- Reinforces the end of a drone's arm tube from outside, where a hinge's spigot is bonded and screwed inside it.
- Tube: octagonal, 50 wide × 70 mm high, corners cut by 13 mm and rounded to a 5 mm radius, 1.5 mm wall, aluminium.
- Datum: the hinge's flange face, against which tube and collar end. The spigot reaches 44 mm into the tube.
- Screws: M4 through both upright sides into the spigot, 8 and 30 mm from the datum and 14 mm above and below the arm's axis, eight in all.
- On half of these parts, a 38 mm high brace foot is screwed flat to each side at the first row.
- Load: the rotor's 800 N acts up to 622 mm from the datum, beyond the hinge. The joint must hold it if the spigot's bond lets go.
- Room: 30 mm to each side of the arm's axis.
- 96 a year, outdoors.

If the spigot's bond fails, eight screws must carry the arm. Their middle is 19 mm from the flange, where the moment is 800 × 641 = 513 N·m. Each screw sits 17.8 mm from that middle, so it takes 513,000 / (8 × 17.8) = 3.6 kN. On the tube's 1.5 mm wall alone that is about 600 MPa of bearing, and the holes would stretch.

The collar adds 2.3 mm of metal, bonded to the tube, and brings the bearing stress down to about 240 MPa. At full thrust the stainless M4 screws themselves would then be close to shearing, so this is a reserve for landing, not for flying on. It is as long as the spigot, 44 mm, so every screw passes through it.

I mill it from 6061-T6 billet as a closed octagonal ring. The bore leaves 0.2 mm a side for epoxy, with a small chamfer at one end to start it over the tube. Outside it is 55 × 75 mm. The upright sides keep about 40 mm of flat, enough for the brace foot. The eight 4.5 mm holes are drilled in a jig.

The part in build123d (millimetres):

```python
"""Arm collar. x runs along the tube, away from the hinge; the datum, the hinge's flange face, lies at x = 12."""

import math
from build123d import *

BOTH = (1, -1)
UP = (0, 0, 1)
UNDER = (Align.CENTER, Align.CENTER, Align.MAX)
CLEAR = {3: 3.4, 4: 4.5, 5: 5.5, 6: 6.6}
LEAD_IN = 0.3
ARM_TUBE = (50, 70, 13, 5)
BOND_GAP = 0.2
FLANGE_T, SPIGOT_L, COLLAR_WALL, COLLAR_SCREW_X, COLLAR_SCREW_Z = 12, 44, 2.5, (20, 42), 14


def outline(corners, plane=Plane.XY):
    """A face from its corners, (x, y) or (x, y, radius)."""
    if sum(a[0] * b[1] - b[0] * a[1] for a, b in zip(corners, corners[1:] + corners[:1])) < 0:
        corners = corners[::-1]
    turns = []
    for before, corner, after in zip(corners[-1:] + corners, corners, corners[1:] + corners[:1]):
        tip = Vector(corner[:2])
        back, on = ((Vector(c[:2]) - tip).normalized() for c in (before, after))
        half, radius = math.radians(back.get_angle(on)) / 2, sum(corner[2:])
        turns.append([tip + back * radius / math.tan(half), tip + (back + on).normalized() * radius * (1 / math.sin(half) - 1), tip + on * radius / math.tan(half)] if radius else [tip])
    edges = []
    for turn, following in zip(turns, turns[1:] + turns[:1]):
        edges += [Edge.make_three_point_arc(*turn)] if turn[1:] else []
        edges.append(Edge.make_line(turn[-1], following[0]))
    return plane * Face(Wire(edges))


def mirrored(half):
    """The corners of a right half, and those of the left after them."""
    return half + [(-c[0], *c[1:]) for c in half[::-1]]


def octagon_corners(tube, grow=0.0):
    width, depth, cut, radius = tube
    x, y, c, r = width / 2 + grow, depth / 2 + grow, cut + grow * (2 - math.sqrt(2)), radius + grow
    return mirrored([(x - c, -y, r), (x, c - y, r), (x, y - c, r), (x - c, y, r)])


def octagon(tube, grow=0.0, plane=Plane.XY):
    return outline(octagon_corners(tube, grow), plane)


def seat(point, normal=UP):
    """Where a screw's head bears; z points out of the work."""
    return Location(Plane(origin=point, z_dir=normal))


def drill(seats, diameter, depth):
    with Locations(*seats):
        Cylinder(diameter / 2, depth, align=UNDER, mode=Mode.SUBTRACT)


def mouth(face):
    """The edges of the bore in a face."""
    return max(face.inner_wires(), key=lambda w: w.length).edges()


def lead_in(face, size=LEAD_IN):
    chamfer(mouth(face), size)


ARM_SIDE = ARM_TUBE[0] / 2
COLLAR_SEATS = [seat((x, j * (ARM_SIDE + COLLAR_WALL), k * COLLAR_SCREW_Z), (0, j, 0)) for x in COLLAR_SCREW_X for j in BOTH for k in BOTH]

with BuildPart() as collar:
    extrude(octagon(ARM_TUBE, COLLAR_WALL, Plane.YZ.offset(FLANGE_T)), SPIGOT_L)
    extrude(octagon(ARM_TUBE, BOND_GAP, Plane.YZ.offset(FLANGE_T)), SPIGOT_L, mode=Mode.SUBTRACT)
    lead_in(collar.faces().sort_by(Axis.X)[-1])
    drill(COLLAR_SEATS, CLEAR[4], COLLAR_WALL)

result = collar.part
```
